The protective cap of a car charging connector must stay with the handle when it is pulled off, and this part links the two. Measured from the nose's rim, the cap has an eye of 5.8 x 2.2 mm through a 3 mm tab, from 35.5 to 38.5 mm back and 36 mm off the nose's axis. On the same side, 70 mm back, the handle's 2.5 mm wall, its outside about 33 mm off the same axis, has a slot 5.8 mm wide and 1.9 mm along the axis, with a pocket behind it 7.2 mm long and about 3 mm deep; the handle's two halves part through the middle of this slot. The cap has to travel 38.5 mm forward to clear the nose and then hang aside, daily, outdoors at -25 to +40 °C. Plan for 20,000 a year, put in by hand without tools at the cap's end.

With the cap on, eye and slot are only about 32 mm apart. With the cap just clear of the nose they are 70 mm apart, and it must then swing aside. I therefore make a strap about 143 mm long and mould it as a zigzag, which unfolds when pulled and draws itself together again. TPE bends that far and springs back.

The strap is 1.8 mm thick and 5 mm wide, so it passes both openings. Its bends have a 1.4 mm radius along the middle of the strap.

At the cap's end is a barb, 1.2 mm thick at its point and 3.4 mm at its shoulder. It is pushed through the 2.2 mm eye and then catches by 0.6 mm on each side. At the handle a cross head, 6 mm long and 2 mm thick, is laid in the pocket before the halves close. It is about 2 mm wider than the slot on each side, which holds it against a tug.

Everything has the same width and lies in one plane, so a simple mould parted at half the width makes it.

The part in OpenSCAD (millimetres):

```openscad
// Tether. A zigzag strap; a barb holds it in the cap's eye, a cross head in the handle.
// x runs back from the nose's rim, y from the nose's axis out toward the eye; the handle's halves part at z = 0.

$fn = 96;
eps = 0.01;

SHOULDER_Z = 38.5;
HANDLE_WALL = 2.5;
HEAD_ROWS = [[37, 0, 30.5, 33, 33], [50, 0, 30.5, 33, 33], [63, 0, 30.5, 33, 33], [76, 0, 30, 32, 32], [89, -2.5, 27.5, 26, 27]];  // sections of the handle's head: x and y of the middle, then the reach to the back, to the belly (the tether's side) and to each flank
TETHER_T = 1.8;
TETHER_W = 5;
TETHER_X = 70;
LUG_Y = 36;
TETHER_BENDS = [[32, LUG_Y], [34, 48], [22, 62], [38, 67], [42, 81], [57, 75], [71, 79]];
BEND_R = 1.4;  // on the strap's centre line

belly = HEAD_ROWS[2][3] - HANDLE_WALL - 0.3;

function heading(a, b) = atan2(b.y - a.y, b.x - a.x);
function left(a) = [-sin(a), cos(a)];

// One bend's arc, shifted by s to the left of the path
function bend(a, p, b, r, s) =
    let (
        h = heading(a, p),
        turn = (heading(p, b) - h + 540) % 360 - 180,
        side = sign(turn),
        centre = p + side * r / cos(turn / 2) * left(h + turn / 2),
        n = max(1, ceil(abs(turn) / 360 * $fn))
    )
    [for (i = [0:n]) centre + (s - side * r) * left(h + turn * i / n)];

// The whole path with rounded bends, shifted by s to its left
function edge(path, r, s) =
    let (n = len(path) - 1)
    [
        path[0] + s * left(heading(path[0], path[1])),
        for (i = [1:n - 1]) each bend(path[i - 1], path[i], path[i + 1], r, s),
        path[n] + s * left(heading(path[n - 1], path[n]))
    ];

module strap(path, r, width) {
    a = edge(path, r, width / 2);
    b = edge(path, r, -width / 2);
    polygon([each a, for (i = [len(b) - 1:-1:0]) b[i]]);
}

module tether() {
    linear_extrude(TETHER_W, center = true) {
        // the ends run into the barb and the cross head by eps
        strap([
            [SHOULDER_Z + eps, LUG_Y],
            each TETHER_BENDS,
            [TETHER_X, LUG_Y + 2],
            [TETHER_X, belly - eps]
        ], BEND_R, TETHER_T);

        // barb
        polygon([
            [SHOULDER_Z, LUG_Y - 1.7],
            [SHOULDER_Z + 3, LUG_Y - 0.6],
            [SHOULDER_Z + 3, LUG_Y + 0.6],
            [SHOULDER_Z, LUG_Y + 1.7]
        ]);

        // cross head
        translate([TETHER_X, belly - 1])
            square([6, 2], center = true);
    }
}

tether();
```
